- This plate is the flat anvil on which soft bladders and small pistons press a 0.1 mm film pouch. It must keep the heat of two copper blocks out of the aluminium support behind it.
- Datum: 0.1 inside the lower left corner of its recess, both ways; x right, z up. The recess is 106.7 wide, 3 deep, has 3.6 corner radii below, and is open at the top, 44 up.
- M3 threads in the support: (8,16), (60,6), (102,6), (102,40).
- Copper blocks, flush with the front, up to 95 °C: a 26 mm square with 2.5 corners at (83.5,24); and two 14 mm rounds at (34.5,33) and (44.5,23), joined by a waist with hollows of 3 mm radius about (34.5,23) and (44.5,33). Behind the plate both blocks are wider, 0.2 clear of its back, and the support is cut away round them.
- 4.4 mm pistons land at those two hollows with 10 N. Behind the one at (44.5,33) the nearest support is 6 mm off.
- A 6 mm magnet comes from behind at (24.5,23) and stops 0.7 short of the front. The film there is pressed at 1.4 bar.
- An M5 optical sensor looks through at (18,6).
- 1,500 a year.

Heat decides the material: aluminium would carry it from the 95 °C blocks into the support, so the plate is phenolic laminate, milled from 4 mm sheet to lie flush in its recess. Stock 3 mm sheet can be 0.2 off, twice the film's thickness; so the back is faced until 3 mm are left, and the smooth pressed face stays in front.

Each copper block gets a window 0.3 mm larger all round, so neither touches the plate. The waisted window leaves land of 2.7 mm radius about each piston's centre, enough for a 4.4 mm tip to close wholly on laminate. Where the support is cut away behind it, a strip as wide as the tip sees 10 x 6 / (4.4 x 3²/6) = 9 MPa, which is low, and gives by about 0.01, so it stays clear of the copper.

Over the magnet the plate stays shut, because the film needs an anvil there too. A 7 mm pocket from the back leaves a 0.6 mm skin, 0.1 clear of the magnet. At 1.4 bar this skin sees about 0.75 x 0.14 x (3.5/0.6)² = 3.6 MPa, which is low for the laminate.

Four countersunk M3 holes keep the heads out of the film's way, and a 5.5 mm hole serves the sensor.

The model, in FreeCAD:

```python
"""Face plate. Its x and y are the brief's x and z, with the brief's datum at (-38, 70); the back lies at z = 0 and the front at z = 3."""

import FreeCAD as App
import Part
from FreeCAD import Vector

UP = Vector(0, 0, 1)
DOWN = Vector(0, 0, -1)
CLEAR = {2: 2.4, 2.5: 2.9, 3: 3.4, 4: 4.5, 5: 5.5}  # ISO 273 medium
CSK = 2.24  # ISO 10642 head, in diameters
FIT_Z = 124
FIT_PITCH = 9
RESERVOIRS = [(k - 5.5) * FIT_PITCH for k in range(12)]
FOLD_Z = FIT_Z - 3
station = lambda along, down: (RESERVOIRS[0] + along, FOLD_Z - down)
BLISTERS = [station(*p) for p in ((26, 18), (36, 28), (46, 18), (56, 28), (66, 18))]
ARRAY = station(95, 27)
CHANNELS = [station(*p) for p in ((16, 18), (36, 18), (46, 28), (56, 18), (66, 28), (76, 18))]
CAPTURE = BLISTERS[1]
FIXED_TOP = 114
FACE, FACE_T = (-38, 68.5, 70), 3  # insulating face plate: from x, to x, from z
FACE_SCREWS, FACE_GAP = [(-30, 86), (22, 76), (64, 76), (64, 110)], 0.3  # its gap round each stage
STAGE_1_W = 14
STAGE_2_W = 26
POUCH_SENSOR = (-20, 76)
MAGNET_SKIN = 0.6


def upright(shape):
    """The edges of a plate that run through its thickness."""
    return [e for e in shape.Edges if e.BoundBox.ZLength > FACE_T / 2]


def sink(d, at, depth):
    """Room for a countersunk screw, down from the front."""
    head, clear = CSK * d / 2 + 1, CLEAR[d] / 2
    start = Vector(*at, FACE_T)
    cone = Part.makeCone(head, clear, head - clear, start + UP, DOWN)
    return cone.fuse(Part.makeCylinder(clear, depth, start, DOWN))


def square(at, width, r):
    corner = Vector(at[0] - width / 2, at[1] - width / 2, 0)
    box = Part.makeBox(width, width, FACE_T, corner)
    return box.makeFillet(r, upright(box))


def stage_1(grow=0):
    """Over two blisters, and waisted so that the two pinch pistons beside it land on the face plate alone."""
    a, b, left, right = (Vector(*p) for p in (BLISTERS[2], BLISTERS[3], CHANNELS[2], CHANNELS[3]))
    r, along = STAGE_1_W / 2 + grow, (b - a).normalize()
    meet = lambda blister, tip: blister + (tip - blister).normalize() * r
    waist = lambda tip: tip + ((a + b) * 0.5 - tip).normalize() * ((tip - a).Length - r)
    arcs = [(meet(a, right), a - along * r, meet(a, left)), (meet(a, left), waist(left), meet(b, left)),
            (meet(b, left), b + along * r, meet(b, right)), (meet(b, right), waist(right), meet(a, right))]
    return Part.Face(Part.Wire([Part.Arc(*arc).toShape() for arc in arcs]))


x0, x1, z0 = FACE
plate = Part.makeBox(x1 - x0, FIXED_TOP - z0, FACE_T, Vector(x0, z0, 0))
plate = plate.makeFillet(3.5, [e for e in upright(plate) if e.CenterOfMass.y < z0 + 1])

windows = [stage_1(FACE_GAP).extrude(UP * FACE_T), square(ARRAY, STAGE_2_W + 2 * FACE_GAP, 2.5 + FACE_GAP)]
holes = [*(sink(3, p, FACE_T) for p in FACE_SCREWS),
         Part.makeCylinder(7 / 2, FACE_T - MAGNET_SKIN, Vector(*CAPTURE, 0)),
         Part.makeCylinder(5.5 / 2, FACE_T, Vector(*POUCH_SENSOR, 0))]
for room in windows + holes:
    plate = plate.cut(room)

result = plate.removeSplitter()
Part.show(result)
```
